- Needed: 600 a year, to keep the heat of a vacuum oven's chamber from the case above it.
- Datum: the level of the chamber hoops' top edges, and the rear face of the front insulation.
- It lies on three steel hoops, 243 mm wide, which start 0, 87 and 175 mm behind the datum. The side insulation ends at the same level, with outer faces 304 mm apart.
- The insulated pack ends 337.3 mm behind the datum.
- Three pipes rise through it, 249.8 mm behind the datum, on the centre line and 78 mm to each side. They are 16 mm round, with 18 mm hexagon heads that begin 19.5 mm above the hoops. The pipes are already welded in when this part goes on.
- The case ceiling is 44 mm above the hoops.
- Chamber wall: up to 250 °C, and about 290 °C in a fault.

This is a plain slab of ceramic fibre board, which stands the fault temperature. It is sawn to 304 x 337 x 25 mm and drilled three times, so it needs no tooling.

The width covers the top edges of both side slabs, so no straight gap leads up from the chamber wall at the sides. The length fills the pack with 0.3 mm to spare.

The slab has to drop over the finished pipes in one piece. The holes must therefore pass the hexagon heads and not just the necks. An 18 mm hexagon is 20.8 mm across its corners, so 22 mm holes leave 0.6 mm a side. The heads reach 5.5 mm down into the slab and partly close the holes; beside their flats a straight gap of up to 2 mm stays open.

At 25 mm thick it leaves 19 mm of air under the ceiling.

The part in build123d (millimetres):

```python
"""Top insulation.

The origin is the middle of the slab's lower front edge, level with the hoops' tops and 0.3 mm behind the brief's datum.
SLAB_Y and PORT_Y are measured from the cabinet's face, 35.2 mm in front of that datum.
"""

from build123d import *

HOOP = 243
SLAB = 25
SIDE_SLAB = 30
SLAB_Y = 35.5
SLAB_L = 337
PACK_W = HOOP + 1 + 2 * SIDE_SLAB
PIPE_PASSAGE = 22
PORT_X = (-78, 0, 78)
PORT_Y = 285
width = PACK_W
length = SLAB_L
height = SLAB
holes = [(x, PORT_Y) for x in PORT_X]
d = PIPE_PASSAGE

with BuildPart() as slab:
    Box(width, length, height, align=(Align.CENTER, Align.MIN, Align.MIN))
    for x, y in holes:
        with Locations((x, y - SLAB_Y)):
            Hole(d / 2)

result = slab.part
```
